Carts pass close over the deck of our tug, so the cover of its drive bay may not stand above the deck anywhere. Fitters take it off to reach the plugs below.

Datum: centre line, front seam, deck surface. The opening is 330 mm wide and 496 mm long to the next cover's seam. Along both sides runs a steel rail, its top 5 mm below the deck, from x 140 to 200. The bulkheads at both ends are at the same height. The rails have M5 threads at (±153, 35) and (±153, 461). The right rail also has a pocket, 14 mm across and 2 mm deep, at (155.5, 248). Plugs, cables and their clamps come up to 3 mm below the rails' top.

It carries no working load beyond a hand leaning on it. The hall is dry and dusty. Quantity: 300 a year.

With 5 mm from rail to deck and only 3 mm free below that, there is no room for ribs or folded edges. A flat plate of 5 mm S235 fills the step exactly and is stiff enough unribbed. It is laser cut and painted.

At 327 x 493 mm it leaves 1.5 mm all round for paint and for the frame's scatter, and rests on 23.5 mm of each rail. Four M5 countersunk screws keep the heads out of the carts' way; their cones go 2.9 mm deep, so sound metal remains beneath.

A plate that fits this closely cannot be gripped. I cut one notch, 8 mm deep and 14 mm long, in the right edge over the rail's pocket, so that a screwdriver's tip gets under the lid. The corners have a 2 mm radius.

The part in FreeCAD (millimetres):

```python
"""Drive lid. The deck is z = 0; y runs from the tip of the tug's bumper, so the front seam lies at y = 295."""

import FreeCAD as App
import Part
from FreeCAD import Vector

LENGTH = 1965
WIDTH = 420
HALF = WIDTH / 2
SIDE = 5
PLATE = 12
TOP_FLANGE = 45
TAIL_Y = LENGTH - SIDE
BULKHEAD_Y, BULKHEAD_T = (295, 785, 1020, 1500), (PLATE, PLATE, SIDE, SIDE)  # front faces and thicknesses
BODY_Y = BULKHEAD_Y[0]
LID_GAP, LID_SCREW_X, LID_INSET, LID_NOTCH = 1.5, 153, 35, (8, 14)
LID_HALF = HALF - TOP_FLANGE - LID_GAP
LID_SEAMS = (BODY_Y, *(y + t / 2 for y, t in zip(BULKHEAD_Y[1:], BULKHEAD_T[1:])), TAIL_Y)
LID_SCREWS = [[(s * LID_SCREW_X, y) for y in (a + LID_INSET, b - LID_INSET) for s in (-1, 1)] for a, b in zip(LID_SEAMS, LID_SEAMS[1:])]
CLEAR = {3: 3.4, 4: 4.5, 5: 5.5, 6: 6.6, 8: 9, 10: 11}
SUNK = 2.24  # ISO 10642: the head over the thread's diameter


def rounded(w, h, r, x, y, depth):
    """A block with round upright corners, centred on (x, y), its top on the deck."""
    block = Part.makeBox(w, h, depth, Vector(x - w / 2, y - h / 2, -depth))
    return block.makeFillet(r, [e for e in block.Edges if e.BoundBox.ZLength > depth / 2])


def countersinks(shape, spots, m, depth):
    size = (SUNK * m - CLEAR[m]) / 2
    for x, y in spots:
        shape = shape.cut(Part.makeCylinder(CLEAR[m] / 2, depth, Vector(x, y, -depth)))
        shape = shape.cut(Part.makeCone(CLEAR[m] / 2, CLEAR[m] / 2 + size, size, Vector(x, y, -size)))
    return shape


k = 0

(a, b), x = LID_SEAMS[k:k + 2], LID_HALF
part = rounded(2 * x, b - a - 2 * LID_GAP, 2, 0, (a + b) / 2, SIDE)
part = countersinks(part, LID_SCREWS[k], 5, SIDE)
part = part.cut(rounded(2 * LID_NOTCH[0], LID_NOTCH[1], 2, x, (a + b) / 2, SIDE))  # for a lever

result = part
Part.show(result)
```
